The arm supplied with a model aircraft servo turns the servo's torque into a pushrod's pull. Owners bolt on M2 ball links and want a choice of positions round the axis.

It sits on a hardened steel shaft with a 25-tooth spline, 5.9 mm across, module 0.22. The shaft ends 4.2 mm above the top of the servo's case, our datum, and is tapped M3 from above. The screw is M3 x 6 with a head 5.5 mm across and 2 mm high. The arm must not rub on the case, a round boss 9.8 mm across at datum. Stay within 12 mm of the axis and 8 mm above datum, screw included.

It carries 1.0 N m continuously and swings 90° each way. The servo can stall at 4.02 N m; tell us how far the arm bears that. Outdoor use, 10,000 a year.

A round disc gives pushrod holes in many directions, and moulding forms spline and holes in one shot. I use glass-filled nylon.

The disc is 21 mm across and 1.8 mm thick, with eight 2 mm holes at 8 mm radius. At 1.0 N m a rod square to the arm pulls 125 N, which is 125 / (2 x 1.8) = 35 MPa in its hole. At stall it pulls 502 N, or 139 MPa. That is too much for this arm, so full stall needs a longer metal one.

The hub is 8 mm across and starts 0.5 mm above the case. Its socket is 3.7 mm deep and copies the spline, with a cone at the mouth to find the teeth. A floor 0.8 mm thick lies on the shaft's end, and the screw clamps it there, so the hub is never pulled down onto the case.

The head sits in a 5.9 mm recess and ends 7 mm above datum. The hub's slight taper lets it leave the mould.

The model, in build123d:

```python
"""Horn. Its z = 0 is the hub's underside, 0.5 mm above the brief's datum.

Heights named _Z count from the servo's base, where that datum is at 40.3.
"""

import math
from collections import namedtuple
from build123d import *

LEAD_IN = 0.3
EDGE_BREAK = 0.1
DRAFT = 1
Gear = namedtuple("Gear", "module teeth shift thinning")  # thinning is what the shaft's teeth lack in thickness, in mm
PRESSURE_ANGLE = 20
TOPPING = 0.1  # modules off the tips of a gear with positive shift; no effect here, where the tip diameter is given
SPLINE = Gear(0.22, 25, 0.5, 0.015)
SPLINE_D = 5.9  # over the tips of the shaft's teeth
SPLINE_TOP_Z = 44.5
HORN_Z = 40.8
HUB_D, HUB_BLEND = 8, 0.5
DISC_D, DISC_Z, DISC_H, DISC_R = 21, 44.5, 1.8, 0.25
COLLAR_FOOT_D, COLLAR_D, COLLAR_H, COLLAR_R = 7.8, 7, 0.5, 0.6
HORN_SEAT_D, HORN_SEAT_Z, HORN_HOLE_D, HORN_SPLINE_BORE = 5.9, 45.3, 3.2, 5.3
ROD_HOLE_D, ROD_RADIUS, ROD_FAN = 2, 8, 30  # for M2 ball links
UP = (Align.CENTER, Align.CENTER, Align.MIN)


def level(z):
    return Plane.XY.offset(z)


def slope(height, angle):
    return height * math.tan(math.radians(angle))


def tip_diameter(gear):
    return gear.module * (gear.teeth + 2 + 2 * gear.shift - (2 * TOPPING if gear.shift > 0 else 0))


def root_diameter(gear):
    return gear.module * (gear.teeth - 2.5 + 2 * gear.shift)


def flank(gear, tip=None, root=None):
    """One involute flank from root to tip, as (radius, degrees from the middle of the tooth)."""
    pressure = math.radians(PRESSURE_ANGLE)
    base = gear.module * gear.teeth / 2 * math.cos(pressure)
    thickness = gear.module * (math.pi / 2 + 2 * gear.shift * math.tan(pressure)) - gear.thinning
    low, high = (root or root_diameter(gear)) / 2, (tip or tip_diameter(gear)) / 2

    def half_angle(radius):
        roll = math.acos(min(base / radius, 1))
        return math.degrees(thickness / (gear.module * gear.teeth) + math.tan(pressure) - pressure - math.tan(roll) + roll)

    return [(r, half_angle(r)) for r in (low + (high - low) * k / 6 for k in range(7))]


def polar(radius, angle):
    return radius * math.cos(math.radians(angle)), radius * math.sin(math.radians(angle))


def teeth(gear, z=0, tip=None, root=None):
    """The toothed outline, with a tooth on +x."""
    side, pitch = flank(gear, tip, root), 360 / gear.teeth
    with BuildSketch(level(z)) as outline:
        with BuildLine():
            for middle in (k * pitch for k in range(gear.teeth)):
                rising = [polar(r, middle - a) for r, a in side]
                falling = [polar(r, middle + a) for r, a in reversed(side)]
                Spline(*rising)
                ThreePointArc(rising[-1], polar(side[-1][0], middle), falling[0])
                Spline(*falling)
                ThreePointArc(falling[-1], polar(side[0][0], middle + pitch / 2), polar(side[0][0], middle + pitch - side[0][1]))
        make_face()
    return outline.sketch


def horn_blank():
    """The horn without its spline socket, from the hub's underside."""
    disc, top, seat = DISC_Z - HORN_Z, DISC_Z - HORN_Z + DISC_H, HORN_SEAT_Z - HORN_Z
    with BuildPart() as horn:
        with BuildSketch(Plane.XZ) as section:
            with BuildLine():
                Polyline(
                    (0, 0), (HUB_D / 2, 0), (HUB_D / 2 + slope(disc, DRAFT / 2), disc), (DISC_D / 2, disc), (DISC_D / 2, top), (COLLAR_FOOT_D / 2, top),
                    (COLLAR_D / 2, top + COLLAR_H), (HORN_SEAT_D / 2 + slope(top + COLLAR_H - seat, DRAFT), top + COLLAR_H), (HORN_SEAT_D / 2, seat), (0, seat), close=True)
            make_face()
            fillet(section.vertices().sort_by_distance((HUB_D / 2, disc))[0], HUB_BLEND)
            fillet(section.vertices().group_by(Axis.X)[-1], DISC_R)
            fillet(section.vertices().sort_by_distance((COLLAR_D / 2, top + COLLAR_H))[0], COLLAR_R)
        revolve(axis=Axis.Z)
    return horn.part


def horn_holes():
    """Spline socket, screw hole and pushrod holes."""
    disc = DISC_Z - HORN_Z
    with BuildPart() as holes:
        extrude(teeth(SPLINE, tip=SPLINE_D, root=HORN_SPLINE_BORE), amount=SPLINE_TOP_Z - HORN_Z)
        Cone(SPLINE_D / 2 + EDGE_BREAK, HORN_SPLINE_BORE / 2 - EDGE_BREAK, 1.5 * LEAD_IN, align=UP)
        Cylinder(HORN_HOLE_D / 2, HORN_SEAT_Z - HORN_Z, align=UP)
        with BuildSketch(level(disc)):
            with PolarLocations(ROD_RADIUS, 4):
                Circle(ROD_HOLE_D / 2)
            with PolarLocations(ROD_RADIUS, 2, ROD_FAN):
                Circle(ROD_HOLE_D / 2)
            with PolarLocations(ROD_RADIUS, 2, -ROD_FAN):
                Circle(ROD_HOLE_D / 2)
        extrude(amount=DISC_H)
    return holes.part


blank, holes = horn_blank(), horn_holes()
with BuildPart() as horn:
    add(blank)
    add(holes, mode=Mode.SUBTRACT)

result = horn.part
```
